This is the fixed magnet body of a 24 V shaft brake, 2,000 a year. Heights are from the machine wall.
- Wall: 290 mm recess (h9 fit) or 125 mm ring (H8 fit), 3 high. Four M10 cap screws on 18 mm washers, on a 270 circle, 45° from the lead outlet.
- A DIN 472 circlip, 125 x 4, fits in the bore, its far side at 8.
- A 105 mm boss turns inside.
- A steel armature, 250 by 125, lands at height 35 and pulls with 15.4 kN; torque up to 550 Nm.
- Coil: 229 by 155, 18.5 high, bedded and potted in resin. Two sleeved lead joints lie under it at radii 88 and 102; the leads leave through a grommet for an 8 mm hole.
- A friction ring, 236.2 by 150.8 and 3 thick, ends flush with the poles.
- It must keep little magnetism.
- Our lathes can't groove a face.

Soft C10C carries the flux, and a full anneal keeps the magnetism left in it low. At this volume I forge the ring with its groove roughly formed, then turn, drill and zinc plate it. The groove, 232 by 154, is milled to size because the lathes can't cut it.

The body is 250 across, 1 mm clear of the washers, on a 6 mm flange. The floor is 13 thick: 2π x 77 x 13 = 6,300 mm² at the inner pole, more than either pole has at its face, so the back doesn't choke the flux. The groove is 19 deep up to two ledges, which leaves 0.5 of resin over the coil. The ledges, 2 and 2.5 wide, carry the edges of the friction ring in a seat 237 by 150.

The 8 mm lead hole enters just above the flange and runs on as a channel in the floor to radius 79, past both joints. It leaves 7.5 mm of steel beneath.

CAD program (build123d, mm):

```python
"""Stator."""

from build123d import *

EDGE, LEAD_IN = 0.5, 1  # chamfers on rims and at the mouths of bores
FLANGE_D, FLANGE_T = 290, 6  # rim h9, centres the stator
BODY_D, BODY_H = 250, 35
STATOR_BORE = 125  # H8, centres the stator
CLIP_D, CLIP_W, CLIP_TOP = 129, 4.15, 8  # groove for a circlip DIN 472, 125 x 4
MOUNTS, MOUNT_CIRCLE, MOUNT_START = 4, 270, 45
MOUNT_HOLE = 11  # for cap screws ISO 4762 M10 on washers ISO 7092, 18 across
SEAT_OD, SEAT_ID = 237, 150  # the lining's seat between the poles
LINING_T = 3  # bonded to both ledges and the cured resin, then faced in one cut with the poles
GROOVE_OD, GROOVE_ID, GROOVE_FLOOR = 232, 154, 13
LEAD_HOLE, LEAD_Z, CHANNEL_END = 8, 11.5, 79  # the hole runs on to this radius as an open channel in the groove's floor
LEDGE_Z = BODY_H - LINING_T


def lead_channel(start):
    """The drilled hole for the leads, from the radius start inward to the drill's point."""
    with BuildPart() as channel:
        with BuildSketch(Plane.XY.offset(LEAD_Z)):
            Polygon((start, 0), (start, LEAD_HOLE / 2), (CHANNEL_END, LEAD_HOLE / 2), (CHANNEL_END - 0.3 * LEAD_HOLE, 0), align=None)
        revolve(axis=Axis((0, 0, LEAD_Z), (1, 0, 0)))
    return channel.part


with BuildPart() as stator:
    with BuildSketch(Plane.XZ) as section:
        Polygon((STATOR_BORE / 2, 0), (FLANGE_D / 2, 0), (FLANGE_D / 2, FLANGE_T), (BODY_D / 2, FLANGE_T),
                (BODY_D / 2, BODY_H), (STATOR_BORE / 2, BODY_H), align=None)
        chamfer(section.vertices().filter_by(lambda v: v.X == FLANGE_D / 2 or (v.X, v.Y) == (BODY_D / 2, BODY_H)), EDGE)
        chamfer(section.vertices().group_by(Axis.X)[0], LEAD_IN)
        with Locations((GROOVE_ID / 2, GROOVE_FLOOR)):
            Rectangle((GROOVE_OD - GROOVE_ID) / 2, BODY_H - GROOVE_FLOOR, align=Align.MIN, mode=Mode.SUBTRACT)
        with Locations((SEAT_ID / 2, LEDGE_Z)):
            Rectangle((SEAT_OD - SEAT_ID) / 2, LINING_T, align=Align.MIN, mode=Mode.SUBTRACT)
        with Locations((STATOR_BORE / 2, CLIP_TOP - CLIP_W)):
            Rectangle((CLIP_D - STATOR_BORE) / 2, CLIP_W, align=Align.MIN, mode=Mode.SUBTRACT)
    revolve(axis=Axis.Z)
    with Locations((0, 0, FLANGE_T)), PolarLocations(MOUNT_CIRCLE / 2, MOUNTS, MOUNT_START):
        CounterSinkHole(MOUNT_HOLE / 2, MOUNT_HOLE / 2 + EDGE, FLANGE_T, 90)
    add(lead_channel(BODY_D / 2), mode=Mode.SUBTRACT)

result = stator.part
```
